- Supports the calf of a patient lying down, in a leg exerciser that runs for hours.
- Datum: x from the knee axis along the calf, y from the middle, z up from the side tubes' axes.
- It hangs in two webbing straps, 38 mm wide and 1.5 mm thick, centred at x 107.5 and 202.5. They run under it in an arc of 72.5 mm radius about z = -7, and rise to clips on the side frames.
- The side frames' inner faces are at y ±98.8.
- Load: 130 N as a rule; at worst a whole 30 kg leg.
- It touches skin or bandage, and is washed between patients. It must come off the straps without tools, while they stay in their clips.
- One to a machine, 1,500 a year.

Washing and skin contact suit polypropylene, and its slight give is welcome under a leg. It is moulded as a trough with 2.5 mm walls. The outside radius is 72.5 mm, so it lies on both straps over their whole arc, and the leg gets 70 mm inside.

The rim runs from x 69 to 247, past both straps. It spreads into a flat flange out to y ±80, which stiffens the edge and stays nearly 19 mm clear of the side frames. The flange's lower edges are rounded to 1.5 mm. A loaded calf lies for hours on the edges on the leg's side, across both ends of the trough and along the rim. Sharp, they would press into the skin, so they are rounded to 1 mm; the 2.5 mm wall has room for that. The ends' outline is blended where it begins to slope, so that the round runs on without a corner there.

Each strap rises through a slot in the flange, 40 mm long and 5 mm wide, which stops the shell from sliding along the leg. A 4 mm gate opens each slot to the side. The 1.5 mm webbing slips through it edgewise, so the shell comes off with the clips shut.

With 30 kg in it, each of the four strap ends carries about 294 / 4 = 74 N upward.

The part in FreeCAD (millimetres):

```python
"""Calf shell."""

import math

import FreeCAD as App
import Part
from FreeCAD import Vector

SIDES = (-1, 1)
WALL = 2.5  # of the trough and its flange
CARRIER_X = 155
POST_END = 77
POST_W = 9
BAY_W = 41
BAY_X = POST_END - POST_W - BAY_W / 2
STRAP_W = 38
CALF_SHELL_R, CALF_SHELL_AXIS, CALF_SHELL_RIM, CALF_SHELL_HALF = 72.5, -7, -26, 80
CALF_SHELL_ENDS = ((69, 90), (247, 243))
CALF_SLOT = (70.4, 75.4)
SHELL_EDGE_R = 1.5
SKIN_EDGE_R = 1  # of the edges on the leg's side
END_BLENDS = (5, 25)  # where the two ends begin to slope
GATE_W = 4


def outline(y, *corners):
    """A polygon in XZ at y, from a sharp corner on; a third number rounds that corner."""
    points = [Vector(c[0], y, c[1]) for c in corners]
    edges = []
    last = points[0]
    for before, point, after, corner in zip(points, points[1:], points[2:] + points[:1], corners[1:]):
        if len(corner) > 2:
            radius = corner[2]
            back = (before - point).normalize()
            ahead = (after - point).normalize()
            half_angle = back.getAngle(ahead) / 2
            reach = radius / math.tan(half_angle)
            middle = point + (back + ahead).normalize() * (radius / math.sin(half_angle) - radius)
            arc_start, arc_end = point + back * reach, point + ahead * reach
            edges.append(Part.LineSegment(last, arc_start).toShape())
            edges.append(Part.Arc(arc_start, middle, arc_end).toShape())
            last = arc_end
        else:
            edges.append(Part.LineSegment(last, point).toShape())
            last = point
    edges.append(Part.LineSegment(last, points[0]).toShape())
    return Part.Face(Part.Wire(edges))


def plate(x, y, length, width, radius=0):
    """A plate as thick as the flange, centred on x and y, with its top at the rim."""
    body = Part.makeBox(length, width, WALL, Vector(x - length / 2, y - width / 2, CALF_SHELL_RIM - WALL))
    if radius:
        body = body.makeFillet(radius, [e for e in body.Edges if e.BoundBox.ZLength > WALL / 2])
    return body


def calf_trough(wall=0):
    start, end = CALF_SHELL_ENDS[0][0] - 7, CALF_SHELL_ENDS[1][0] + 7
    return Part.makeCylinder(CALF_SHELL_R - wall, end - start, Vector(start, 0, CALF_SHELL_AXIS), Vector(1, 0, 0))


ends = CALF_SHELL_ENDS
rim = CALF_SHELL_RIM
depth = 56
half = CALF_SHELL_HALF
straps = [CARRIER_X + side * BAY_X for side in SIDES]
slot = CALF_SLOT

(start, low_start), (end, low_end) = ends
flange = plate((start + end) / 2, 0, end - start, 2 * half, 8)
flange = flange.makeFillet(SHELL_EDGE_R, [e for e in flange.Edges if e.BoundBox.ZMax < rim - WALL / 2])
for x in straps:
    for side in SIDES:
        flange = flange.cut(plate(x, side * sum(slot) / 2, STRAP_W + 2, slot[1] - slot[0], 1))
        flange = flange.cut(plate(x, side * half, GATE_W, 2 * half - sum(slot)))
flange = flange.removeSplitter()

side_view = outline(
    -2 * half,
    (start, rim),
    (start, rim - WALL, END_BLENDS[0]),
    (low_start, rim - depth),
    (low_end, rim - depth),
    (end, rim - WALL, END_BLENDS[1]),
    (end, rim),
)
shell = calf_trough().common(side_view.extrude(Vector(0, 4 * half, 0)))
shell = shell.fuse(flange).removeSplitter()
shell = shell.cut(calf_trough(WALL)).removeSplitter()
middle = Part.Vertex(CARRIER_X, 0, rim)
skin = min(shell.Faces, key=lambda face: face.distToShape(middle)[0])
shell = shell.makeFillet(SKIN_EDGE_R, skin.Edges)  # all round the face on which the leg lies

result = shell
Part.show(result)
```
